A tap is held in the wall of a honey pail by a nut on the inside, which is the part we need. It works under honey, and it comes off for washing at 50 °C.

Take the wall's inner face as zero, on the tap's axis. The tap's tail sticks out 12.5 mm, with a 48 x 3 trapezoidal thread: 48 mm over the crests, 44.5 mm at the root, right-hand, three turns. The hole in the wall has notches that reach 26 mm from the axis. On the wall's far side a seal ring presses out to 29 mm, and the thin wall needs backing there. The pail's floor passes 36 mm below the axis, and the nut must turn clear of it.

The nut pulls with up to 600 N and is tightened to 3 N m, by fingers if possible. We need 30,000 a year, from as simple a tool as you can manage.

A threaded moulding normally needs a core that unscrews. This nut has 345° of thread, just under one turn, so no turn lies behind another and two plain pins can form it in a straight pull.

One turn is enough. At the tail's crest the ridge is about 1.75 mm thick and 145 mm long, so 600 N shears it with 2.4 MPa, which is little for injection-moulded nylon.

The flange is 62 mm across and 2.5 mm thick. It covers the notches, backs the wall behind the seal, and clears the floor by 5 mm.

Six ribs, 61 mm across, give the fingers a hold: 3 N m is about 50 N on each of two opposite ribs. They also stand where a hexagon has its corners, so a 55 mm box spanner fits if the nut sticks. The nut is 15 mm long and covers the end of the tail. The bore has draft toward both ends.

The model, in FreeCAD:

```python
"""Back nut. z = 0 on the face that bears on the wall; the nut lies below it."""

import FreeCAD as App
import Part
from FreeCAD import Vector
from math import atan2, cos, pi, radians, sin, sqrt, tan

FLANGE_D = 62
THREAD_D = 48
PITCH = 3
THREAD_DEEP, FLANK, CREST_PLAY, BACKLASH = 1.5, 15, 0.25, 0.3  # its flanks' overlap and angle, and its clearances
NUT_AF, NUT_H, NUT_FLANGE_T, NUT_EDGE = 55, 15, 2.5, 0.7
NUT_RIBS_D, NUT_RIB_T = 61, 4.5  # six ribs for the fingers; they are also the corners of a hexagon, for a 55 box spanner
NUT_THREAD_Z, NUT_THREAD_ARC = -4, 345

AXIS = Vector(0, 0, 1)


def slope(angle):
    return tan(radians(angle))


def thread(root, crest, top, arc=360):
    """One turn of a right-hand trapezoidal ridge that rises to z = top, between two radii."""
    way, middle, rise = (1 if crest > root else -1), (THREAD_D - THREAD_DEEP) / 2, PITCH * arc / 360
    flank = [(r, (PITCH - BACKLASH) / 4 + way * (middle - r) * slope(FLANK)) for r in (root - way * 0.2, crest)]
    points = [Vector(r, 0, -half) for r, half in flank] + [Vector(r, 0, half) for r, half in flank[::-1]]
    profile = Part.makePolygon(points + points[:1])
    turn = Part.Wire(Part.makeHelix(PITCH, rise, root).Edges).makePipeShell([profile], True, True)
    return turn.translated(Vector(0, 0, top - rise))


def outline(z, inset):
    """The grip's section at height z: a circle with six ribs and rounded corners, drawn in by inset."""
    radius, tip, side = NUT_AF / 2 - 0.2 - inset, NUT_RIBS_D / 2 - inset, NUT_RIB_T / 2 - inset
    outer, inner = 0.8 - inset, 0.8 + inset  # corner radii at the tip and at the foot of a rib

    # centre of the foot's arc, which touches the circle and the rib's side
    y = side + inner
    x = sqrt((radius + inner) ** 2 - y**2)
    foot = atan2(y, x)
    middle = (foot + pi + 1.5 * pi) / 2

    # one half of the rib along x, from its tip to the circle
    half = [
        (tip, side - outer),
        (tip - outer + outer * cos(pi / 4), side - outer + outer * sin(pi / 4)),
        (tip - outer, side),
        (x, side),
        (x + inner * cos(middle), y + inner * sin(middle)),
        (radius * cos(foot), radius * sin(foot)),
    ]
    p = [Vector(px, -py, z) for px, py in half[::-1]] + [Vector(px, py, z) for px, py in half]
    between = Vector(radius * cos(pi / 6), radius * sin(pi / 6), z)
    following = Vector(radius * cos(pi / 3 - foot), radius * sin(pi / 3 - foot), z)
    rib = [
        Part.Arc(p[0], p[1], p[2]).toShape(),
        Part.LineSegment(p[2], p[3]).toShape(),
        Part.Arc(p[3], p[4], p[5]).toShape(),
        Part.LineSegment(p[5], p[6]).toShape(),
        Part.Arc(p[6], p[7], p[8]).toShape(),
        Part.LineSegment(p[8], p[9]).toShape(),
        Part.Arc(p[9], p[10], p[11]).toShape(),
        Part.Arc(p[11], between, following).toShape(),
    ]
    return Part.Wire([edge.rotated(Vector(), AXIS, angle) for angle in range(0, 360, 60) for edge in rib])


bore = THREAD_D / 2 + CREST_PLAY

flange = Part.makeCylinder(FLANGE_D / 2, NUT_FLANGE_T, Vector(0, 0, -NUT_FLANGE_T))
flange = flange.makeFillet(NUT_EDGE, [e for e in flange.Edges if e.BoundBox.ZMin > -NUT_FLANGE_T / 2])

# the grip narrows downward
grip = Part.makeLoft(
    [outline(-NUT_FLANGE_T, 0), outline(-NUT_H, (NUT_H - NUT_FLANGE_T) * slope(0.6))],
    True,
    True,
)

# the bore has draft toward both ends
section = [(0, 0), (0, -NUT_H), (bore + 0.2, -NUT_H), (bore, NUT_THREAD_Z - PITCH / 2), (bore + 0.1, 0), (0, 0)]
hollow = Part.Face(Part.makePolygon([Vector(x, 0, z) for x, z in section])).revolve(Vector(), AXIS, 360)

result = (
    flange.fuse(grip)
    .cut(hollow)
    .fuse(thread(bore, THREAD_D / 2 - THREAD_DEEP, NUT_THREAD_Z, NUT_THREAD_ARC))
    .removeSplitter()
)
Part.show(result)
```
